The body carries the spindle of a collet indexer and bolts to a machine table on its base or its rear face. Lengths run from the front face, heights from the base, sides from the spindle's mid-plane; "near" is the operator's side.

- Spindle: 101.6 high; hardened taper journal, 58 mm at the front, 44.25 at 55. A 100 mm index plate bears behind it.
- 38 above the spindle: index pin, 10 mm, with an M12 plug in front; release rod, 8 mm, 25 near.
- Between them an upright 20 mm pinion with 8 mm stubs, drilled through for oil, at 38.5, 13 near; its 28 mm cap seats 154 high and carries the oil nipple.
- Stop pin: 5 mm, 34.5 below the spindle.
- Yoke, 102 mm across, handle out near; two M10 screws at 114, 36.5 far, seated 58 above and below the spindle.
- Two M10 bolts per face; 12 mm base keys at 40 and 103; riveted nameplate, near.
- 40 N m, coolant, 1,000 a year; at most 130 wide, 225 high.

The body must hold a bearing, two mounting faces and a guard in line, so it is one sand casting in grey iron. The hardened journal runs directly in the iron, which saves a bush.

It parts on the spindle's upright plane, with 1.2 degrees of draft. Cores form the front bolt pocket and the hood's room. The hood is 65 mm in radius with an 8 mm wall, and open on the near side for the handle and for setting the plate.

Behind the taper, a 63 mm land stands 0.5 mm proud, so only that ring is ground for the plate's thrust. Pin and rod bores run parallel to the spindle, with the pinion's well sunk between them from above. The well's lower bearing hole runs on into the taper and brings it oil.

All bolt slots are 14 mm wide. Two open at the ends of the base. Upright, one bolt goes through a 15.5 mm thick lug that reaches 196 high, the other bears on a ledge inside the chip opening, 157 mm lower.

The model, in build123d:

```python
"""Body."""

from functools import cache
from math import acos, atan2, cos, hypot, radians, sin, sqrt, tan
from build123d import *

HEIGHT = 101.6
TIGHT = 0.02
LENGTH, NEAR, FAR, EDGE_R, DRAFT = 138, -45, 54, 3, 1.2
BOSS_R, RIDGE_SIDE, RIDGE_TOP, BLEND_R = 45.5, -34, 50.5, 6
HOOD_R, ROOM_R, SHOULDER_FOOT, SHOULDER_TOP = 65, 57, 30, 58
WINDOW, WINDOW_TOP, SILL, FLOOR, WALL = 63, 150.5, 47, 33, 8
LUG_T, LUG_TOP, LUG_HALF, LUG_NEAR, LUG_FAR, LUG_KNEE, LUG_CROWN_R = 15.5, 196, 18, -41, 52, 171, 600
PAD_R, PAD_TOP = 14, 164
POCKET_NEAR, POCKET_FAR, POCKET_FLOOR, POCKET_TOP, POCKET_DEEP = -34, 45, 18, 52, 32
CHUTE_FRONT, CHUTE_REAR, CHUTE_TOP = 56, 88, 41  # chip opening in the floor
LEDGE, LEDGE_W, LEDGE_R, LEDGE_BOLT_Z = 89.5, 26, 10, 26  # upright, a second bolt in line with the lug's, or a strap, bears on this wall of the chip opening
REAR_POCKET, REAR_POCKET_HALF = 109, 19  # sinks the rear nut to the level of the front one, 34 under the yoke
SLOT_W, SLOT_IN, BOLT_SEAT_D, BOLT_SEAT_DEEP = 14, 13, 26, 1.5  # for the M10 bolts of a 12 T-slot; they also pass M12
KEY_W = 12
KEYWAY_DEEP = 4
KEY_STATIONS = (40, 103)
KEY_TAP_DEEP = 9.5
KEY_DRILL_DEEP = 12
RECESS_D, BEARING_L, JOURNAL_FRONT_D, TAPER = 103, 55, 58, 1 / 4  # the self-releasing taper seats, and takes the rearward thrust
JOURNAL_REAR_D = JOURNAL_FRONT_D - TAPER * BEARING_L
THRUST_LAND_D, RECESS_FLOOR = 63, 54.5  # the ground land ends short of the index pin's bore
LABEL_X = 34.5
LABEL_Z = 17
RIVET_PITCH = 43
RIVET_D = 2
RIVET_DEEP = 6
HOLE_R = 38
PIN_D = 10
PLUG_D = 12
PLUG_TAP_DEEP = 13.5
PLUG_DRILL_DEEP = 17
ROD_D = 8
MODULE = 1
PINION_TEETH = 18
PINION_AT = 38.5
PINION_W = 10
STUB_D = 8
PITCH_R = MODULE * PINION_TEETH / 2
PINION_Y = MODULE - PIN_D / 2 - PITCH_R
ROD_Y = PINION_Y - PITCH_R + MODULE - ROD_D / 2
PIN_Z = HEIGHT + HOLE_R
WELL_D, WELL_FLOOR = 22, PIN_Z - PINION_W / 2 - 0.1
CAP_SEAT = 154
CAP_SEAT_D = 29
CAP_PAD_R, CAP_PAD_FAR, CAP_PAD_TOP = 17.5, 5, 156.5  # its pad runs straight on to the parting, so that it leaves the sand
DOWEL_D = 5
STOP_R = 34.5
STOP_HOLE_DEEP = 13
FULCRUM_X, FULCRUM_Y, FULCRUM_SEAT, FULCRUM_BOSS_TOP = 114, 36.5, 58, HEIGHT - 45
FULCRUM_THREAD = 10
FULCRUM_HEAD_D = 14
BASE = (Align.CENTER, Align.CENTER, Align.MIN)
AXIS = Pos(0, 0, HEIGHT) * Plane.YZ.location


def outline(*corners):
    """A face through the corners (x, y), or (x, y, radius) where one is rounded."""
    with BuildSketch() as sketch:
        Polygon(*[c[:2] for c in corners], align=None)
        for x, y, radius in (c for c in corners if len(c) == 3):
            fillet(sketch.vertices().sort_by_distance((x, y, 0))[0], radius)
    return sketch.face()


def section(*corners):
    """The half section of a turned piece, from (diameter, station) corners."""
    return Plane.XZ * outline(*[(c[0] / 2, *c[1:]) for c in corners])


def blind_hole(d, depth, tap=0, tap_depth=0):
    """The solid to cut away for a hole that goes down from z = 0 and ends in the drill's point."""
    mouth = [(tap, 0), (tap, -tap_depth), (d, -tap_depth)] if tap else [(d, 0)]
    return Solid.revolve(section((0, 0), *mouth, (d, -depth), (0, -depth - d / 2 / tan(radians(70)))), 360, Axis.Z)


def tangent(point, radius, side):
    """Where a line from the point touches a circle about the origin."""
    angle = atan2(point[1], point[0]) + side * acos(radius / hypot(*point))
    return radius * cos(angle), radius * sin(angle)


@cache
def body_outside(rear=LENGTH):
    """The casting's outer form. It parts on the upright plane through the spindle."""
    lean, lug_top = tan(radians(DRAFT)), LUG_TOP - HEIGHT
    lug_shoulder = lug_top - LUG_HALF * lean
    with BuildPart() as lug:
        extrude(Plane(AXIS).offset(rear) * outline((LUG_NEAR, 30), (LUG_FAR, 30), (LUG_HALF, lug_shoulder, 5), (0, lug_top), (-LUG_HALF, lug_shoulder, 5),
                                                   (LUG_NEAR, LUG_KNEE - HEIGHT, 8)), 2 * LUG_T, (-1, 0, 0))
        with Locations((LENGTH - LUG_T + LUG_CROWN_R, 0, 0)):
            Cylinder(LUG_CROWN_R, LUG_TOP + 1, align=BASE, mode=Mode.INTERSECT)
        fillet([e for e in lug.faces().sort_by(Axis.X)[0].edges() if e.center().Z > HEIGHT + 31], EDGE_R)
    with BuildPart() as pad:
        root, tip = PAD_R + 2, FULCRUM_Y + PAD_R
        extrude(Pos(0, 0, HEIGHT) * outline((FULCRUM_X - root, 5), (FULCRUM_X + root, 5), (FULCRUM_X + PAD_R, tip, PAD_R - 1), (FULCRUM_X - PAD_R, tip, PAD_R - 1)), HOOD_R, (0, 0, 1))
        split(bisect_by=Plane((0, FULCRUM_Y, PAD_TOP), z_dir=(0, lean, 1)), keep=Keep.BOTTOM)
        fillet([e for e in pad.faces().sort_by(Axis.Z)[-1].edges() if e.center().Y > 6], EDGE_R)
    with BuildPart() as cap_pad:
        front, near = PINION_AT - CAP_PAD_R, PINION_Y - CAP_PAD_R
        extrude(Pos(0, 0, PIN_Z) * outline((front, near, CAP_PAD_R - 1), (front - 1, 0, 3), (front + 3, CAP_PAD_FAR, 4), (SHOULDER_TOP, CAP_PAD_FAR), (SHOULDER_TOP, near)), HOOD_R, (0, 0, 1))
        for side in (1, -1):
            split(bisect_by=Plane((0, 0, CAP_PAD_TOP), z_dir=(0, side * lean, 1)), keep=Keep.BOTTOM)
        fillet([e for e in cap_pad.edges() if min(v.Z for v in e.vertices()) > CAP_SEAT and abs(e.center().Y) + abs(e.tangent_at(0.5).Y) > 0.01], 1.5)
    with BuildPart() as outside:
        # Hood, and the spindle boss with its ridge blended into the hood's shoulder
        revolve(Pos(0, 0, HEIGHT) * outline((SHOULDER_FOOT, 0), (SHOULDER_FOOT, BOSS_R - 8), (SHOULDER_TOP, HOOD_R, 14), (rear, HOOD_R), (rear, 0)), Axis((0, 0, HEIGHT), (1, 0, 0)))
        crown, ridge_foot = (0, RIDGE_TOP), (RIDGE_SIDE, sqrt(BOSS_R**2 - RIDGE_SIDE**2))
        with BuildSketch(Plane(AXIS)) as boss:
            with BuildLine():
                Polyline(ridge_foot, (RIDGE_SIDE + 1, RIDGE_TOP + RIDGE_SIDE * lean), crown, tangent(crown, BOSS_R, -1))
                ThreePointArc(tangent(crown, BOSS_R, -1), (0, -BOSS_R), ridge_foot)
            make_face()
            for corner, radius in ((ridge_foot, 10), ((RIDGE_SIDE, RIDGE_TOP), 10), (crown, 5)):
                fillet(boss.vertices().sort_by_distance(corner)[0], radius)
        extrude(amount=WINDOW)
        fillet([e for e in outside.edges(Select.NEW) if e.center().X > SHOULDER_FOOT], BLEND_R)
        add(lug.part)
        fillet([e for e in outside.edges(Select.NEW) if e.center().X < LENGTH - 1], BLEND_R - 2)
        add(cap_pad.part)
        fillet(outside.edges(Select.NEW), 2)
        add(pad.part)
        # Base, and the flat side toward the handles
        extrude(Plane(AXIS) * outline((NEAR - 2, -HEIGHT), (FAR, -HEIGHT), (FAR, -25, 20), (BOSS_R - 8, 15), (NEAR - 2, 0)), rear, (1, 0, 0))
        split(bisect_by=Plane.XZ.offset(-NEAR), keep=Keep.BOTTOM)
        fillet([e for e in outside.faces().sort_by(Axis.X)[0].edges() if e.center().Z > 1], 2)
    return outside.part


@cache
def hood_room():
    """The cored room under the hood, with the window on the handle side, the chip opening and the rear bolt's pocket."""
    wall_y, lip_z = FAR - WALL, WINDOW_TOP - HEIGHT
    wall_top, lip = (wall_y, -sqrt(ROOM_R**2 - wall_y**2)), (-sqrt(ROOM_R**2 - lip_z**2), lip_z)
    sill, floor = SILL - HEIGHT, FLOOR - HEIGHT
    with BuildPart() as hollows:
        extrude(Pos(0, 0, -12) * outline((CHUTE_FRONT, POCKET_NEAR + 4, 5), (CHUTE_REAR, POCKET_NEAR + 4, 5), (CHUTE_REAR, wall_y - 7, 5), (CHUTE_FRONT, wall_y - 7, 5)), CHUTE_TOP + 12, (0, 0, 1))
        fillet(hollows.edges().group_by(Axis.Z)[-1], 4)
        half = REAR_POCKET_HALF
        extrude(Pos(0, 0, POCKET_FLOOR) * outline((REAR_POCKET, -half, 10), (LENGTH + 20, -half), (LENGTH + 20, half), (REAR_POCKET, half, 10)), FLOOR - POCKET_FLOOR + 2, (0, 0, 1))
        fillet([e for e in hollows.edges(Select.LAST).group_by(Axis.Z)[0] if e.center().X < LENGTH + 10], 2.5)
    with BuildPart() as room:
        with BuildSketch(Plane(AXIS).offset(WINDOW)) as shape:
            with BuildLine():
                Polyline(lip, (LUG_NEAR - 0.5, lip_z), (NEAR - 4, lip_z + 9), (NEAR - 20, lip_z + 8), (NEAR - 20, sill - 7), (NEAR - 4, sill - 8), (NEAR + 1.2, sill), (NEAR + WALL, sill),
                         (NEAR + WALL, floor), (wall_y, floor), wall_top)
                ThreePointArc(wall_top, (0, ROOM_R), lip)
            make_face()
            for corner, radius in (((LUG_NEAR, lip_z), 3), ((NEAR, sill), 3), ((NEAR + WALL, sill), 2), ((NEAR + WALL, floor), 5), ((wall_y, floor), 5), (wall_top, 10), (lip, 5)):
                fillet(shape.vertices().sort_by_distance(corner)[0], radius)
        extrude(amount=LENGTH - WINDOW + 20)
        fillet([e for e in room.edges().group_by(Axis.X)[0] if NEAR + WALL - 1 < e.center().Y], 2.5)
        extrude(outline((FULCRUM_X - 10, FULCRUM_Y - 10, 9), (FULCRUM_X + 10, FULCRUM_Y - 10, 9), (FULCRUM_X + 10, FAR), (FULCRUM_X - 10, FAR)), FULCRUM_BOSS_TOP, (0, 0, 1), mode=Mode.SUBTRACT)
        fillet([e for e in room.edges(Select.NEW) if e.center().Z < FULCRUM_BOSS_TOP - 1], 2.5)
        add(hollows.part)
    return room.part


@cache
def bolt_pocket():
    with BuildPart() as pocket:
        corners = (POCKET_NEAR, POCKET_FLOOR), (POCKET_FAR, POCKET_FLOOR), (POCKET_FAR, POCKET_TOP), (POCKET_NEAR, POCKET_TOP)
        extrude(Plane.YZ.offset(POCKET_DEEP) * outline(*[(*c, 5) for c in corners]), POCKET_DEEP + 25, (-1, 0, 0))
        fillet(pocket.edges().group_by(Axis.X)[-1], 4)
    return pocket.part


with BuildPart() as body:
    add(body_outside())
    add([hood_room(), bolt_pocket()], mode=Mode.SUBTRACT)
    # Taper bearing, thrust land and the recess of the index plate
    with Locations(AXIS):
        add(Solid.revolve(section((0, 0), (JOURNAL_FRONT_D, 0), (JOURNAL_REAR_D, BEARING_L), (THRUST_LAND_D, BEARING_L), (THRUST_LAND_D, RECESS_FLOOR),
                                  (RECESS_D, RECESS_FLOOR), (RECESS_D, WINDOW + 1), (0, WINDOW + 1)), 360, Axis.Z), mode=Mode.SUBTRACT)
    # Bolt slots with their seats: front, rear and lug
    for place in (Pos(0, 0, POCKET_FLOOR - BOLT_SEAT_DEEP), Pos(LENGTH, 0, POCKET_FLOOR - BOLT_SEAT_DEEP), Plane((LENGTH - LUG_T + BOLT_SEAT_DEEP, 0, LUG_TOP), (0, 0, 1), (-1, 0, 0)).location):
        with BuildSketch(Plane(place)):
            SlotCenterToCenter(2 * SLOT_IN, SLOT_W)
        extrude(amount=-(POCKET_FLOOR if place.position.Z < HEIGHT else LUG_T), mode=Mode.SUBTRACT)
        with BuildSketch(Plane(place)):
            SlotCenterToCenter(2 * SLOT_IN, BOLT_SEAT_D)
        extrude(amount=5, mode=Mode.SUBTRACT)
    # Ledge and slot of the second upright bolt
    with BuildSketch():
        with Locations((LEDGE - LEDGE_R, 0)):
            SlotCenterToCenter(LEDGE_W, 2 * LEDGE_R, rotation=90)
    extrude(amount=FLOOR + 1, mode=Mode.SUBTRACT)
    with BuildSketch(Plane.YZ.offset(CHUTE_REAR)):
        SlotCenterPoint((0, FLOOR), (0, LEDGE_BOLT_Z), SLOT_W)
    extrude(amount=LENGTH - CHUTE_REAR, mode=Mode.SUBTRACT)
    with Locations((LENGTH / 2, 0, 0)):
        Box(LENGTH, KEY_W, KEYWAY_DEEP, align=BASE, mode=Mode.SUBTRACT)
    with Locations(*[Pos(x, 0, KEYWAY_DEEP) * Rot(180, 0, 0) for x in KEY_STATIONS]):
        add(blind_hole(3.3, KEY_DRILL_DEEP, 4, KEY_TAP_DEEP), mode=Mode.SUBTRACT)
    # Bores of index pin, release rod and stop pin
    with Locations(Pos(0, 0, PIN_Z) * Rot(0, 90, 0)):
        for d, depth in ((PIN_D, WINDOW), (PLUG_D - 1.8, PLUG_DRILL_DEEP), (PLUG_D, PLUG_TAP_DEEP)):
            Cylinder(d / 2, depth, align=BASE, mode=Mode.SUBTRACT)
    with Locations(Pos(0, ROD_Y, PIN_Z) * Rot(0, 90, 0)):
        Cylinder(ROD_D / 2, WINDOW, align=BASE, mode=Mode.SUBTRACT)
    with Locations(Pos(0, 0, HEIGHT - STOP_R) * Rot(0, -90, 0)):
        add(blind_hole(DOWEL_D - TIGHT / 2, STOP_HOLE_DEEP), mode=Mode.SUBTRACT)
    # Pinion well; its lower bearing leads the oil on to the journal
    for d, floor in ((CAP_SEAT_D, CAP_SEAT), (WELL_D, WELL_FLOOR), (STUB_D, HEIGHT)):
        with Locations((PINION_AT, PINION_Y, floor)):
            Cylinder(d / 2, HOOD_R, align=BASE, mode=Mode.SUBTRACT)
    # Fulcrum screws, in hood and floor
    for turn in (0, 180):
        with Locations(Pos(FULCRUM_X, FULCRUM_Y, HEIGHT) * Rot(turn, 0, 0)):
            Cylinder(FULCRUM_THREAD / 2, FULCRUM_SEAT, align=BASE, mode=Mode.SUBTRACT)
            with Locations((0, 0, FULCRUM_SEAT)):
                Cylinder(FULCRUM_HEAD_D / 2 + 0.5, HEIGHT, align=BASE, mode=Mode.SUBTRACT)
    with Locations(*[Pos(LABEL_X + s * RIVET_PITCH / 2, NEAR, LABEL_Z) * Rot(90, 0, 0) for s in (-1, 1)]):
        add(blind_hole(RIVET_D, RIVET_DEEP), mode=Mode.SUBTRACT)

result = body.part
```
